Two rear corners of the drone's hub need a wall that keeps spray out, hides the plates' edges and carries a whip antenna. That makes 100 a year.

Measure outward from the hub's axis, and up from midway between its two plates. The plates' inner faces are at ±42 mm; the upper is 2.66 mm thick, the lower 3.04. Their edges end at 391 mm. Both have 4.5 mm holes 384 mm out and 70 mm to each side of the panel's centreline. The canopy's foot is 0.3 mm above the upper plate. The plates' ears leave 204 mm of width.

The antenna weighs 22 g. Its M6 thread, 10 mm long behind a 10 mm shoulder, points straight inward at mid-height and takes a 3 mm nut. Sun, rain and propeller wash.

Wall, posts and antenna seat are wanted in one piece, and 100 a year would not repay a mould. I print it from PA12 powder and paint it against the sun.

The wall is 202 mm wide and 89.7 mm high, so it covers both plates' edges. It starts at 392.5 mm, 1.5 mm clear of them. Two 10 mm posts fill the 84 mm between the plates. Each has a tapered 4 mm peg for the upper hole and a 3.4 mm pilot below for a tapping screw, so only two screws are needed, both from underneath.

The wall is 5.5 mm thick, with facets at its upper corners and an arched lower edge. At the antenna a 60 x 62 mm recess leaves a 2.5 mm floor with a 6.4 mm hole. Behind it the 3 mm nut has 7.5 mm of thread.

The part in build123d (millimetres):

```python
"""Antenna panel."""

from functools import cache
from build123d import *

SOCKET_H = 84
HUB_FLATS = 790
PLATE_T = 2.66
LOWER_T = 3.04
APOTHEM = HUB_FLATS / 2
INNER_Z = SOCKET_H / 2
DECK_Z, KEEL_Z = INNER_Z + PLATE_T, -INNER_Z - LOWER_T
PANEL_W, PANEL_IN, PANEL_T, PANEL_FACET = 202, 392.5, 2.5, 3
PANEL_POST_X, PANEL_POST_Y, CORNER_POST_Y, PANEL_POST_D, PEG_D = 384, 89, 70, 10, 4
RECESS_W, RECESS_H, RECESS_X = 60, 62, 386
UP = (Align.CENTER, Align.CENTER, Align.MIN)


def panel_blank(thickness, drop=-KEEL_Z, post_y=PANEL_POST_Y):
    """A wall between two arms, with two posts that are screwed to the lower plate and pegged in the upper one."""
    posts = [(PANEL_POST_X, post_y), (PANEL_POST_X, -post_y)]
    with BuildPart() as panel:
        with Locations((PANEL_IN, 0, DECK_Z)):
            Box(thickness, PANEL_W, DECK_Z + drop, align=(Align.MIN, Align.CENTER, Align.MAX))
        with Locations(posts):
            Cylinder(PANEL_POST_D / 2, SOCKET_H)
            Box(PANEL_IN - PANEL_POST_X, 3, SOCKET_H, align=(Align.MIN, Align.CENTER, Align.CENTER))
            Cylinder(PEG_D / 2, INNER_Z + 1, align=UP)
            with Locations((0, 0, INNER_Z + 1)):
                Cone(PEG_D / 2, PEG_D / 4, PLATE_T - 1, align=UP)
        with Locations([(x, y, -INNER_Z) for x, y in posts]):
            Cylinder(3.4 / 2, 14, align=UP, mode=Mode.SUBTRACT)
    return panel.part


@cache
def make_corner_panel():
    face, half = APOTHEM + PANEL_FACET, PANEL_W / 2
    with BuildPart() as panel:
        add(panel_blank(PANEL_T + PANEL_FACET, post_y=CORNER_POST_Y))
        for s in (1, -1):  # a facet at each upper corner
            split(bisect_by=facet((face, 0, DECK_Z), (face, s * half, -5), (APOTHEM - 0.5, s * half, DECK_Z)), keep=Keep.BOTTOM)
        with BuildSketch(Plane.YZ.offset(face + 0.2)):  # the scallop in the lower edge
            with Locations((0, KEEL_Z - 110)):
                Circle(134)
        with BuildSketch(Plane.YZ.offset(APOTHEM - 0.5)):
            with Locations((0, KEEL_Z - 110)):
                Circle(112)
        loft(mode=Mode.SUBTRACT)
    return panel.part


def facet(a, b, c):
    """The plane through three corners, facing up."""
    normal = (Vector(b) - Vector(a)).cross(Vector(c) - Vector(a))
    return Plane(origin=a, z_dir=normal if normal.Z > 0 else -normal)


with BuildPart() as panel:
    add(make_corner_panel())
    with BuildSketch(Plane.YZ.offset(RECESS_X - PANEL_T)):
        with Locations((0, 8)):
            RectangleRounded(RECESS_W + 2 * PANEL_T, RECESS_H + 2 * PANEL_T, 14)
    extrude(amount=PANEL_IN - RECESS_X + PANEL_T)
    with BuildSketch(Plane.YZ.offset(RECESS_X)):
        with Locations((0, 8)):
            RectangleRounded(RECESS_W, RECESS_H, 12)
    extrude(amount=20, mode=Mode.SUBTRACT)
    with Locations(Plane.YZ.offset(RECESS_X)):
        Hole(6.4 / 2)

result = panel.part
```
